Please design the pointer of a car gauge, white by day and lit from its hub by night. Heights are above the dial's face, radii from the shaft's axis.

A black cap carries it. The cap's round seat is 8.0 ±0.045 mm across and runs from 2.4 to 4.0 mm height. A bead of 7.84 mm lies just below, and the pointer is pushed in past it from underneath. A notch 2.1 mm wide lets the blade out. The cap's stem, 2.8 mm across, passes through the middle. 

Light comes straight up through an 8 mm hole in the dial. The scale's short marks begin at 21.5 mm radius and its arc at 23.3 mm. A lamp stands 1.4 mm high at 22 mm radius, and the window is at 6.2 mm.

The motor is expected to hold 4 N mm; jolts reach 50 g. Cabin use to 70 °C, 20,000 a year.

The light must turn from the axis into the blade, so the piece is clear polycarbonate, injection moulded. A 45° face beside the stem does this by total reflection, since the critical angle is asin(1/1.585) = 39°. A 7 mm pad under the hub takes the light in.

The blade is 21.9 mm long, so its tip just overlaps the short marks. It is 1.6 mm thick and tapers from 2 to 1.1 mm. Outside the hub it weighs about 0.05 g, centred 12 mm out, so a 50 g jolt gives 0.3 N mm, well under what the motor holds. Its underside at 2.4 mm clears the lamp by 1 mm.

The hub is 8.1 ±0.045 mm, 0.01 to 0.19 mm tight in the seat. A flat at its back stands 0.6 mm clear of the seat, and there the gate's mark can't spoil the fit. The mould parts under the blade, where white foil serves by day.

CAD program (CadQuery, mm):

```python
"""Needle. Points along +y. Clear, with white foil under the blade; LEDs round the shaft shine up into its hub."""

import math

import cadquery as cq

NEEDLE_L, NEEDLE_ROOT, NEEDLE_TAPER = 21.9, 2, 1.2
NEEDLE_Z, NEEDLE_T = 2.4, 1.6
HUB_D, HUB_HOLE_D, HUB_FLAT, PAD_D, PAD_T = 8, 3.2, 0.6, 7, 0.8
MIRROR_Y, MIRROR_W = 1.7, 2.6
HUB_PRESS = 0.1


def level(z):
    return cq.Workplane("XY", origin=(0, 0, z))


top = NEEDLE_Z + NEEDLE_T
root = NEEDLE_ROOT / 2
tip = root - NEEDLE_L * math.tan(math.radians(NEEDLE_TAPER))
blade = (
    level(NEEDLE_Z)
    .polyline([(-root, 0), (root, 0), (tip, NEEDLE_L), (-tip, NEEDLE_L)])
    .close()
    .extrude(NEEDLE_T)
    .edges("|Z and >Y")
    .fillet(0.4)
    .faces(">Z")
    .edges()
    .fillet(0.3)
)

# hub, and the pad by which the light enters
hub = level(NEEDLE_Z).circle((HUB_D + HUB_PRESS) / 2).extrude(NEEDLE_T)
pad = level(NEEDLE_Z).circle(PAD_D / 2).extrude(-PAD_T)

# flat that keeps the gate's vestige off the cap's seat and bead
flat = (
    cq.Workplane("XY")
    .box(2 * HUB_D, HUB_D, 2 * HUB_D)
    .translate((0, HUB_FLAT - HUB_D, 0))
)

# 45 degree mirror beside the cap's stem, which turns the light along the blade
mirror = (
    cq.Workplane("YZ")
    .polyline([(0, NEEDLE_Z), (MIRROR_Y, NEEDLE_Z), (MIRROR_Y + NEEDLE_T, top), (0, top)])
    .close()
    .extrude(MIRROR_W / 2, both=True)
)

result = (
    blade.union(hub)
    .union(pad)
    .cut(flat)
    .faces(">Z")
    .workplane(origin=(0, 0, top))
    .hole(HUB_HOLE_D)
    .cut(mirror)
)
```
